Between every two cells of an electrolyser stack a plate must pass 50 A from one cell to the next while it keeps oxygenated water on its front apart from hydrogen at up to 3 bar on its rear. Metal meshes, 73.6 mm square in front and 71.6 mm behind, press on it, and 108 mm square frames with rubber beads seal round them; from the centre, seen from the front with y up, the plate must let through 14 × 5 mm flow slots (long side across) at (−20.5, 44), (20.5, 44) and (20.5, −44), locating tubes of 10 mm at (±46, ±46), (0, ±46) and (±46, 0), and a 3 mm keying peg at (−46, 28). The stack's end plates are 118 mm square, and 9,000 plates a year are wanted at low cost.

The meshes already spread the fluids, so this plate needs no grooves. It can be a flat blank, which suits 9,000 a year: one die stroke cuts the outline and all twelve openings.

Titanium grade 2 stands up to the oxygen side, where stainless steel would corrode and poison the membranes. A thickness of 0.5 mm is enough, because current only crosses it and the meshes and frames back it against the gas.

The outline is 110 mm square with 12 mm corners and stands 1 mm past the frames. The tube holes are 10.4 mm, 0.2 mm clear all round, so the tubes locate the plate. The peg hole is 4 mm, loose on purpose: it keys the plate and doesn't locate it. The thinnest web, at the corner holes, is about 2.6 mm, five times the thickness, so the die cuts it cleanly. Platinum is coated through a mask onto the front square only, where oxide would otherwise raise the contact resistance.

The model, in CadQuery:

```python
"""Bipolar plate. Its front, which takes the platinum, is the face at z = BIPOLAR_T."""

import cadquery as cq

BIPOLAR, BIPOLAR_R = 110, 12
BIPOLAR_T = 0.5
BOLT_PITCH = 46
SLEEVE_HOLE = 10.4
PORT_X, PORT_Y = 20.5, 44
OXYGEN, HYDROGEN = (-PORT_X, PORT_Y), (PORT_X, PORT_Y)
WATER = (PORT_X, -PORT_Y)  # diagonally across from the oxygen outlet
PORTS = [OXYGEN, HYDROGEN, WATER]
MANIFOLD_L, MANIFOLD_W = 14, 5
ANODE_PEG = (-BOLT_PITCH, 28)
PEG_HOLE = 4
BOLTS = [(i * BOLT_PITCH, j * BOLT_PITCH) for i, j in ((-1, 1), (0, 1), (1, 1), (1, 0), (1, -1), (0, -1), (-1, -1), (-1, 0))]


def layer(side, radius, thickness, peg_hole=None):
    """The layers of the cells have the manifolds, and a hole for the peg of the frame before them."""
    body = (
        cq.Workplane("XY")
        .rect(side, side)
        .extrude(thickness)
        .edges("|Z")
        .fillet(radius)
    )
    sleeves = cq.Workplane("XY").pushPoints(BOLTS).circle(SLEEVE_HOLE / 2).extrude(thickness)
    body = body.cut(sleeves)
    if peg_hole:
        peg = cq.Workplane("XY").pushPoints([peg_hole]).circle(PEG_HOLE / 2).extrude(thickness)
        manifolds = cq.Workplane("XY").pushPoints(PORTS).slot2D(MANIFOLD_L, MANIFOLD_W).extrude(thickness)
        body = body.cut(peg).cut(manifolds)
    return body


result = layer(BIPOLAR, BIPOLAR_R, BIPOLAR_T, ANODE_PEG)
```
